This is the left side of the frame inside a reception robot's nodding head. Positions are from the tilt axis (y back, z up, mm) and x from the head's middle. A drive hub with a 20 body and three plain holes evenly spaced on a 15 radius, one straight above the axis, brings 6 N m at the peak. A fixed pin, 10 across with its 1.5 thick urethane buffer and 34 below the axis, must meet its stop at 15.5° of tilt each way; the urethane is used up at 18°. A cross-piece with M3 threads touches the part's inner face at x 50, at (−55,56) and (15,56). At x 61, the front shell and face display have M3 threads in the plane y −86, at z 59 and −77 and at z 30 and −60. The rear shell has plain holes in the plane y 100, at z 13 and −43. Indoor use; 600 a year.

Light parts on a side plane, and on a front and a rear plane square to it, suggest a folded sheet: 2 mm DC01 steel, laser cut, with a front and a rear flange, then zinc plated. Both flanges turn outward, toward the shells, so their screws reach x 61 and the inside stays free for the drive.

The tilt stop is a curved slot in the web, which needs no extra piece. It is 11 mm wide round the 10 mm pin, and its end centres lie 14.7 degrees from the middle. The last 0.5 mm of play brings contact to 15.5 degrees. At the servo's peak the pin presses with 6 / 0.034 = 176 N, only 9 MPa on the sheet's edge.

A 20.2 mm hole centres the hub. Hub and rear shell have plain holes, so the sheet takes M3 clinch nuts in 4.2 mm holes there; elsewhere 3.4 mm holes pass the screws. Two 40 mm holes lighten the web.

The model, in OpenSCAD:

```openscad
// Left cheek. The origin is the head's centre; the tilt axis lies 15 above it.

$fn = 96;
eps = 0.01;

TILT_RISE = 15;  // height of the tilt axis over the head's centre
// the head frame
FACE_Y = -86;
NAPE_Y = 100;
CHEEK_X = 50;
FLANGE_X = 61;
FACE_BOSSES = [for (z = [74, -62]) [FLANGE_X, z]];
NAPE_BOSSES = [for (z = [28, -28]) [FLANGE_X, z]];
DISPLAY_HOLES = [for (z = [45, -45]) [FLANGE_X, z]];
BRIDGE_SCREW_Z = 71;
BRIDGE_SCREW_Y = [-55, 15];
// the buffer meets the end of its slot at TILT_STOP, and its 1.5 of urethane are used up at 18 degrees
BUFFER_R = 34;
BUFFER_D = 10;
BUFFER_PLAY = 0.5;
TILT_STOP = 15.5;
TRUNNION_SCREW_R = 15;
SHEET = 2;
TILT_HUB_D = 20;
CLEAR = 3.4;        // M3
CLINCH_HOLE = 4.2;  // M3

function polar(radius, angles) = [for (a = angles) radius * [cos(a), sin(a)]];

TRUNNION_SCREWS = polar(TRUNNION_SCREW_R, [90, 210, 330]);
swing = TILT_STOP - BUFFER_PLAY / BUFFER_R * 180 / PI;

module circles(points, diameter) {
    for (p = points) translate(p) circle(d = diameter);
}

// Holes along y through a flange whose low side is at y; places are [x, z].
module holes(places, y, diameter) {
    for (p = places)
        translate([p[0], y - eps, p[1]])
            rotate([-90, 0, 0])
                cylinder(d = diameter, h = SHEET + 2 * eps);
}

// A slot with round ends along an arc about the origin.
module slot_arc(radius, width, from, to, steps = 24) {
    angles = [for (i = [0 : steps]) from + (to - from) * i / steps];
    back_angles = [for (i = [steps : -1 : 0]) angles[i]];
    polygon(concat(polar(radius + width / 2, angles),
                   polar(radius - width / 2, back_angles)));
    for (a = [from, to])
        rotate(a) translate([radius, 0]) circle(d = width);
}

// Bend and leaf in section: x is the height over the web's outer face, y runs out from its edge.
module flange_section(length, t) {
    translate([0, -t]) square(t);
    intersection() {
        translate([2 * t, 0]) difference() {
            circle(2 * t);
            circle(t);
        }
        square(2 * t);
    }
    translate([2 * t, t]) square([length, t]);
}

// A flange folded up from the web's edge at y, from z0 to z1; out is 1 or -1 along y; inside radius t.
module flange(y, out, z0, z1, length, corner, t = SHEET) {
    translate([CHEEK_X, y, 0])
        mirror([0, out < 0 ? 1 : 0, 0])
            intersection() {
                translate([0, 0, z0 - 1])
                    linear_extrude(z1 - z0 + 2)
                        flange_section(length, t);
                translate([0, 3 * t, 0])
                    rotate([90, 0, 0])
                        linear_extrude(5 * t)
                            hull() {
                                translate([-1, z0]) square([1, z1 - z0]);
                                for (z = [z0 + corner, z1 - corner])
                                    translate([2 * t + length - corner, z]) circle(corner);
                            }
            }
}

// The web's outline, with y to the right and z up.
module web(front, back) {
    difference() {
        polygon([[front, -70], [-50, -70], [-20, -48], [30, -48],
                 [back, -38], [back, 38], [30, 81], [front, 81]]);
        circles([for (y = BRIDGE_SCREW_Y) [y, BRIDGE_SCREW_Z]], CLEAR);
        circles([[-52, 8], [58, 0]], 40);
        translate([0, TILT_RISE]) {
            circles(TRUNNION_SCREWS, CLINCH_HOLE);
            circle(TILT_HUB_D / 2 + 0.1);
            slot_arc(BUFFER_R, BUFFER_D + 2 * BUFFER_PLAY, 270 - swing, 270 + swing);
        }
    }
}

// The side of the head frame, with a flange for each half of the head.
module cheek() {
    front = FACE_Y + 2 * SHEET;
    back = NAPE_Y - 2 * SHEET;
    difference() {
        union() {
            translate([CHEEK_X, 0, 0])
                rotate([90, 0, 90])
                    linear_extrude(SHEET)
                        web(front, back);
            flange(front, -1, -70, 81, 16, corner = 6);
            flange(back, 1, -38, 38, 16, corner = 6);
        }
        holes(concat(FACE_BOSSES, DISPLAY_HOLES), FACE_Y, CLEAR);
        holes(NAPE_BOSSES, NAPE_Y - SHEET, CLINCH_HOLE);
    }
}

cheek();
```
